- Locks a cable socket to its plug; a thumb releases it.
- Datum: the socket's front face and axis, heights upward.
- Plug: bore radius 7.95 mm; its window's edge stops at 11 mm and pulls forward with 200 N.
- Shell: nose radius 7.9, body 9.6 from 14 mm. Slot 3.1 wide, 4.9 to 23.3 mm; behind it the wall's underside is 7.1 up. In front a lug's back face at 1.7 mm, a shelf 3.7 up and the bore 6.45 up enclose the pivot.
- Two stakes leave 2 mm between them, 15.4 to 16.6 mm back, 6.6 to 6.95 up. They hold the latch when the insert is out.
- Insert: shoulders at 3.9 mm, in a notch 4.6 wide, take the mating thrust.
- Spring: pushes up at 20 mm, 3.7 up, with 3 to 5.5 N.
- Rubber ring: crosses above, 12.1 to 14 mm, 7.5 up.
- Thumb force 10 N at most; 1,000 matings.
- 200,000 a year.

The pivot is at the front, so a pull on the catch, 3.3 mm above it, lifts the catch instead of releasing it. The tail then bears on the shell with 200 × 3.3 / 21.4 = 30.8 N. The neck behind the catch, 2.7 × 2.7 mm, sees 30.8 × 13.4 / 3.28 = 126 MPa, a little over half the yield of cast zinc, some 220 MPa.

Zinc die casting gives the whole outline in one shot, parted in its own plane, with round corners. Nickel plating resists wear.

The toe is round, R1.2, and rocks against the lug. Trunnions 4.3 mm long reach the insert's shoulders. A 25° ramp lets the plug push the catch down, and the catch's back is square to the pull.

The button's middle is 15.2 mm from the pivot, so the thumb needs 5.5 × 17 / 15.2 = 6.2 N. Three ridges give it grip. A recess 0.65 mm deep in each flank takes the stakes and lets the latch droop on them.

The model, in FreeCAD:

```python
"""Latch. One outline of (y, z, corner radius), on a round toe."""

import FreeCAD as App
import Part
from FreeCAD import Vector
from math import cos, radians, sin, tan

BORE_R = 6.45
STAKE_Y = 15.4
STAKE_L = 1.2
STAKE_Z = 6.95
LATCH_W, LATCH_EDGE = 2.7, 0.2
PIVOT_Y = 3
PIVOT_Z = 5.1
TOE_R = 1.2
TRUNNION_R, TRUNNION_SPAN = 0.75, 4.3  # they pass the plug's thrust to the insert, and stay 0.25 clear of the bore
TONGUE_Y, TONGUE_Z = 5.5, 7.75
RAMP_Y, CATCH_Y, RAMP_ANGLE = 8.3, 11, 25
RAMP_Z = TONGUE_Z - 0.1
CATCH_Z = RAMP_Z + (CATCH_Y - RAMP_Y) * tan(radians(RAMP_ANGLE))  # before its corner is rounded
BUTTON_Y, BUTTON_END, BUTTON_Z = 14.4, 22, 11.15
RIDGE_PITCH, RIDGE_RISE, RIDGE_H, RIDGE_BACK, RIDGES = 1.9, 0.35, 0.55, 0.9, 3
NECK_Z, BELLY_Y, BELLY_Z = 7.2, 4.8, 4.5
HEEL_Y, TAIL_END, TAIL_Z, TAIL_T = 20, 24.4, 7, 0.8  # the tail stops it both ways, and its slope rides up on the insert
DROOP, RECESS_DEPTH = 8.5, 0.65  # without the insert it hangs on the stakes, by a recess in each flank
LEAF_T = 0.4
LEAF_R = 1.6
LEAF_Y = 6.6
LEAF_ANGLE = 4
POCKET_Z = -1.2
HEEL_Z = POCKET_Z + 2 * (LEAF_R + LEAF_T) + (HEEL_Y - LEAF_Y) * tan(radians(LEAF_ANGLE))


def swung(y, z, angle):
    """Where a point of the latch lies when the button is pressed through angle."""
    dy, dz, turn = y - PIVOT_Y, z - PIVOT_Z, radians(-angle)
    return PIVOT_Y + dy * cos(turn) - dz * sin(turn), PIVOT_Z + dy * sin(turn) + dz * cos(turn)


def rounded(corners):
    """The closed outline through the corners, all but the first and last of them rounded."""
    points = [Vector(-LATCH_W / 2, y, z) for y, z, _ in corners]
    edges = []
    last = points[0]
    for before, corner, after, (_, _, r) in zip(points, points[1:], points[2:], corners[1:]):
        a = (before - corner).normalize()
        b = (after - corner).normalize()
        half = a.getAngle(b) / 2
        start = corner + a * (r / tan(half))
        middle = corner + (a + b).normalize() * (r / sin(half) - r)
        end = corner + b * (r / tan(half))
        edges += [Part.LineSegment(last, start).toShape(), Part.Arc(start, middle, end).toShape()]
        last = end
    edges += [Part.LineSegment(last, points[-1]).toShape(), Part.LineSegment(points[-1], points[0]).toShape()]
    return Part.Wire(edges)


ridges = []
for i in range(RIDGES):
    y, z = BUTTON_END - RIDGE_BACK - (RIDGES - 1 - i) * RIDGE_PITCH, BUTTON_Z + (i + 1) * RIDGE_RISE
    ridges += [(y - RIDGE_PITCH / 2, z - RIDGE_RISE / 2 - RIDGE_H, 0.6), (y, z, 0.6)]
corners = [(PIVOT_Y, PIVOT_Z + TOE_R, 0), (TONGUE_Y, PIVOT_Z + TOE_R, 0.4),  # toe
           (TONGUE_Y, TONGUE_Z, 0.6), (RAMP_Y - 1.4, TONGUE_Z, 3), (RAMP_Y, RAMP_Z, 0.5),  # tongue
           (CATCH_Y, CATCH_Z, 0.25), (CATCH_Y, NECK_Z, 0.4),  # catch
           (BUTTON_Y, NECK_Z, 0.4), (BUTTON_Y, BUTTON_Z - 0.5, 1.2), (BUTTON_Y + 1.1, BUTTON_Z, 0.7),  # button
           *ridges, (BUTTON_END, z - 0.35, 0.6), (BUTTON_END, TAIL_Z, 0.4),
           (TAIL_END, TAIL_Z, 0.3), (TAIL_END, TAIL_Z - TAIL_T, 0.4),  # tail
           (HEEL_Y, HEEL_Z, 0.5), (HEEL_Y - 2, BELLY_Z, 3), (BELLY_Y, BELLY_Z, 3),  # heel, on the spring
           (PIVOT_Y, PIVOT_Z - TOE_R, 0)]
front, back = STAKE_Y - 0.1, STAKE_Y + STAKE_L + 0.7
recess = [swung(front, STAKE_Z, -DROOP), swung(back, STAKE_Z, -DROOP)]
recess += [(y, BORE_R - 0.3) for y, _ in reversed(recess)]

across = Vector(1, 0, 0)
pivot = Vector(0, PIVOT_Y, PIVOT_Z)
toe = Part.makeCylinder(TOE_R, LATCH_W, pivot - across * (LATCH_W / 2), across)
toe.rotate(pivot, across, -90)  # keeps its seam inside the latch
trunnions = Part.makeCylinder(TRUNNION_R, TRUNNION_SPAN, pivot - across * (TRUNNION_SPAN / 2), across)

rim = [Vector(-LATCH_W / 2, y, z) for y, z in recess]
inset = RECESS_DEPTH * tan(radians(2))
floor = []
for before, corner, after in zip(rim[-1:] + rim[:-1], rim, rim[1:] + rim[:1]):
    a = (before - corner).normalize()
    b = (after - corner).normalize()
    half = a.getAngle(b) / 2
    floor.append(corner + (a + b).normalize() * (inset / sin(half)) + across * RECESS_DEPTH)
walls = zip(rim, rim[1:] + rim[:1], floor[1:] + floor[:1], floor)
faces = [Part.Face(Part.makePolygon([*loop, loop[0]])) for loop in (rim, floor, *walls)]
flank = Part.Solid(Part.Shell(faces))

latch = Part.Face(rounded(corners)).extrude(across * LATCH_W)
latch = latch.fuse(toe).removeSplitter()
edges = [edge for face in latch.Faces if abs(abs(face.CenterOfMass.x) - LATCH_W / 2) < 1e-6 for edge in face.Edges]
latch = latch.makeFillet(LATCH_EDGE, edges)
latch = latch.fuse(trunnions).removeSplitter()
latch = latch.cut(flank).cut(flank.mirror(Vector(0, 0, 0), across)).removeSplitter()

result = latch
Part.show(result)
```
